- Moves one lens along a light channel of a zoom microscope. Each of the two channels has two.
- Datum: the channel's axis at the lens's middle. Positions are for the right channel; the left is its mirror image, except that the lens cell and its shim lie the other way up there.
- Lens cell: 11.6 mm across, from 2.1 mm below the middle to 1.7 mm above. It lies on a 10 x 12 mm shim, 0.1 to 0.7 mm thick, and must shift 0.25 mm any way for centring, then stay.
- Guide: a brass sleeve, 5.98 mm across, 7.7 mm outward and 9.2 mm back. A second rod, 4 mm thick, stands 12 mm in front and stops rotation.
- Drive: a yoke 3 mm thick, starting 8.8 mm behind the axis and ending at most 3 mm outward of it, with a level slot 3 mm high. It must drive the part 2.5 mm inward of the axis while the part drifts sideways.
- Springs press with up to 1.5 N.
- No bright surfaces.
- 12,000 a year.

Four of these go into each microscope, and one shape serves all four. Fork and drive pin lie at mid-height and the sleeve's bore goes right through, so the piece turned over fits the left channel. At 12,000 a year that suits one zinc die-casting tool, and the pin is cast on. Black paint cuts reflections. It must be kept off the pin, where it would rub away, and out of the fork, the sleeve's bore and the threads, none of which faces the light: 0.02 mm a side would narrow the fork to 3.99 mm, too tight for its rod. The lens cell's recess does need paint, which as drawn leaves a shift of only (12.06 - 11.6) / 2 = 0.23 mm, so it must be bored to 12.14 mm.

The body is a 17 mm disc, 6 mm high, which passes the yoke with 0.3 mm to spare. The lens cell lies in a 12.1 mm recess, where three M2 screws push it to centre and hold it. They are spaced unevenly to miss the sleeve, the pin and the fork. They should be 2.5 mm long: at the rear, a 3 mm screw could stand out 0.3 mm into the yoke's slot.

The pin is 2.9 mm thick and slides along the yoke's slot as the carrier drifts. The sleeve's bore is reamed to 6 mm.

The fork is 4.03 mm wide on its 4 mm rod. It lets the lens swing by only 0.015 / 21.2 x 12 = 0.008 mm, and being open in front it can't jam between two rods.

The part in OpenSCAD (millimetres):

```openscad
// Lens carrier.

$fn = 96;
eps = 0.01;

FLOAT_D = 11.6;
FLOAT_Z = [-2.1, 1.7];
FLOAT_ROOM = 0.25;
CENTRING = [80, -25, -130];  // the moving lenses are centred by screws at these angles
FLOAT_SHIM = [10, 12, 0.1];  // under each moving lens's cell, picked so that its channel holds focus in mid zoom
LEDGE_Z = FLOAT_Z[0] - FLOAT_SHIM[2];
ROD_FIT = 4.03;
MAIN_ROD = [12 * cos(50), 12 * sin(50)];
FORK_ROD = [0, -12];
PIN_D = 3;
PIN_PLAY = 0.1;
CARRIER_D = 17;
CARRIER_H = 6;
SLEEVE_D = 6;
DRIVE_X = -2.5;
YOKE_Y = [8.8, 11.8];
SCREW_D = 2;
SCREW_L = 3.5;

// Round boss or hole, d across at the parting plane, drafted toward both ends.
module boss(d, h, taper) {
    r = d / 2;
    r_end = r - h / 2 * tan(taper);
    rotate_extrude()
        polygon([[0, -h / 2], [r_end, -h / 2], [r, 0], [r_end, h / 2], [0, h / 2]]);
}

module carrier_casting() {
    difference() {
        union() {
            translate([-4, FORK_ROD[1] - 2.5, -1.45])
                cube([8, 2.5 - FORK_ROD[1], 2.9]);
            boss(CARRIER_D, CARRIER_H, 2);
            translate(MAIN_ROD)
                boss(SLEEVE_D + 2.4, CARRIER_H, 2);
        }
        boss(FLOAT_D - 1.6, CARRIER_H + 2 * eps, -3);
    }
    translate([DRIVE_X, YOKE_Y[0] - 2, 0])
        rotate([-90, 0, 0])
            cylinder(d = PIN_D - PIN_PLAY, h = YOKE_Y[1] - YOKE_Y[0] + 2);
}

// A slot that opens toward the front, round the rod that keeps a guide from turning.
module fork(rod) {
    linear_extrude(4, center = true)
        hull()
            for (y = [-2.5, 2.5])
                translate([0, rod - 2 + y])
                    circle(d = ROD_FIT);
}

// Threads are plain at their major diameter.
module carrier_holes() {
    translate(MAIN_ROD)
        cylinder(d = SLEEVE_D, h = CARRIER_H + 1, center = true);
    for (a = CENTRING)
        rotate([0, 0, a])
            translate([CARRIER_D / 2 + eps, 0, 0])
                rotate([0, -90, 0])
                    cylinder(d = SCREW_D, h = SCREW_L + eps);
}

difference() {
    carrier_casting();
    translate([0, 0, LEDGE_Z])
        cylinder(d = FLOAT_D + 2 * FLOAT_ROOM, h = CARRIER_H / 2 - LEDGE_Z + eps);
    fork(FORK_ROD[1]);
    carrier_holes();
}
```
